Please design the cover that closes the filling hole in a tower's bed grid, once the ceramic balls below are in. The fitter lowers it on a magnet through a neck 190 mm wide at its narrowest, to a place 1.09 m below the tower's mouth.

It lands on a ring of 140 mm inside diameter, whose top face is zero. The hole around it is 160 mm wide. The wire mesh on the surrounding grid has its top at 6 mm, and a mesh disc of 180 mm, fixed to your part beforehand, must lie flat over the joint.

Feed gas rises through it from a pipe of 18 mm bore; the balls below are 25 mm. Assume that it may carry the whole bed and its springs, 2.5 kN. The gas is dry. Two towers per machine and 150 machines make 300 a year.

The place is beyond arm's reach, so the magnet decides the material: S235 sticks to it, where 304 would not. In dry gas the steel can stay bare.

At 158 mm the disc has 1 mm of play all round in the 160 mm hole. It drops in without jamming and still rests at least 8 mm deep on the ring. It is 6 mm thick, which brings its top level with the mesh around it, so its own mesh bridges the joint without a step.

Nineteen holes of 10 mm let the gas through: 19 x 78.5 = 1,490 mm², nearly six times the pipe's bore. They lie within a radius of 65 mm, inside the ring's 70 mm, so none is covered.

Under 2.5 kN a plain disc bends with 1.24 x 0.13 x 70² / 6² = 22 MPa, and the holes about double it. Laser cutting makes outline and holes in one operation.

The model, in FreeCAD:

```python
"""Grid cover. Lowered into the hand hole on a magnet; its mesh laps the joint."""

import math
import FreeCAD as App
import Part
from FreeCAD import Vector

GRID_T = 5
MESH_T = 1
HAND_HOLE = 160
COVER_PLAY = 2
GRID_HOLE = 10
GRID_PITCH = 30
COVER_RINGS = (1, 2)
CENTRE = [(0, 0)]


def polar(r, angle):
    return r * math.cos(math.radians(angle)), r * math.sin(math.radians(angle))


def ring(r, count):
    return [polar(r, 360 * k / count) for k in range(count)]


def rod(d, start, end, at=(0, 0)):
    return Part.makeCylinder(d / 2, end - start, Vector(*at, start))


def grid_holes(rings):
    return [p for k in rings for p in ring(k * GRID_PITCH, 6 * k)]


cover = rod(HAND_HOLE - COVER_PLAY, 0, GRID_T + MESH_T)
holes = [rod(GRID_HOLE, 0, GRID_T + MESH_T, p) for p in [*CENTRE, *grid_holes(COVER_RINGS)]]

result = cover.cut(holes)
Part.show(result)
```
